Behind the mounting face of a turning beam sits a junction box that must never stick out of the face. Your part holds it there.

The beam's deck has a round well, 290 mm across. From the mounting face to the back of the deck is 36.5 mm, and behind that the beam is hollow. The box is 200 x 200 x 40 mm, weighs 2 kg and comes in through the well. It is held by four M6 screws on a 164 mm square, put in from the front and reaching 8 mm beyond its back. Its plugs face forward and stand 22 mm above it. One 16 mm cable and ten 5 mm leads enter through the open middle of its back.

The beam turns right over, and people push plugs in by hand. Two a year.

Box and plugs need 40 + 22 = 62 mm behind the face. The deck gives 36.5, so the floor has to lie at least 25.5 mm further back. Legs of 26 mm would end the plugs half a millimetre below the surface. That is too little: the bends can be 0.5 mm out, and the welded deck is straight only to 1.5 mm behind its flat face, so the plugs could stand 1.5 mm proud. The legs are therefore 3 mm longer, 29 mm from floor to deck. That makes 65.5 mm, and the plugs end 3.5 mm below the surface, or 1.5 mm at worst.

A shallow channel does it: one strip of 4.76 mm S355, laser-cut and bent twice, whose legs are welded to the back of the deck. It is 330 mm across the legs, so these stand about 15 mm clear of the well's edge. Its 220 mm of length covers the box with 10 mm to spare at each end.

The floor is tapped M6, since no one can reach a nut inside the beam, and its thickness is enough thread for a 2 kg box. A 70 mm hole in the middle lets the cables in. The inner bend radius is 7 mm.

The model, in build123d:

```python
"""Box tray."""

from functools import cache
from build123d import *

def grid(xs, ys):
    return [(x, y) for x in xs for y in ys]


def pair(size):
    return -size, size


def mirrored(half):
    """A whole outline from the corners of its right half."""
    return [*half, *[(-c[0], *c[1:]) for c in half[::-1]]]


TRAY = (330, 220, 29)  # the legs' 29 allow 2 for the bends and the welded deck
TRAY_T = 4.76
TRAY_R = 7
TRAY_HOLE = 70
JUNCTION_SCREWS = grid(pair(82), pair(82))
HIGH = (Align.CENTER, Align.CENTER, Align.MAX)
CUT = Mode.SUBTRACT


def top(z):
    return Plane.XY.offset(z)


def spots(face, points):
    return [face.location * Pos(*p) for p in points]


def holes(face, points, d, depth):
    """Holes sunk into a face; a thread is a hole of its major diameter."""
    with Locations(*spots(face, points)):
        Cylinder(d / 2, depth, align=HIGH, mode=CUT)


def outline(corners, plane=Plane.XY):
    """A sketch through corners; a third number rounds the corner."""
    with BuildSketch() as sketch:
        Polygon(*[c[:2] for c in corners], align=None)
        for c in corners:
            if len(c) > 2:
                fillet(sketch.vertices().sort_by_distance((*c[:2], 0))[0], c[2])
    return plane * sketch.sketch


@cache
def make_box_tray():
    """The floor of the junction box's well; its legs stand on the back of the deck.
    z = 0 is the back of the floor, and z runs toward the mounting face."""
    half, high = TRAY[0] / 2, TRAY[2] + TRAY_T
    section = outline(mirrored([(half - TRAY_T, TRAY_T, TRAY_R), (half - TRAY_T, high), (half, high), (half, 0, TRAY_R + TRAY_T)]), Plane.XZ)
    with BuildPart() as part:
        extrude(section, amount=TRAY[1] / 2, both=True)
        holes(top(TRAY_T), [(0, 0)], TRAY_HOLE, TRAY_T)
        holes(top(TRAY_T), JUNCTION_SCREWS, 6, TRAY_T)
    return part.part


result = make_box_tray()
```
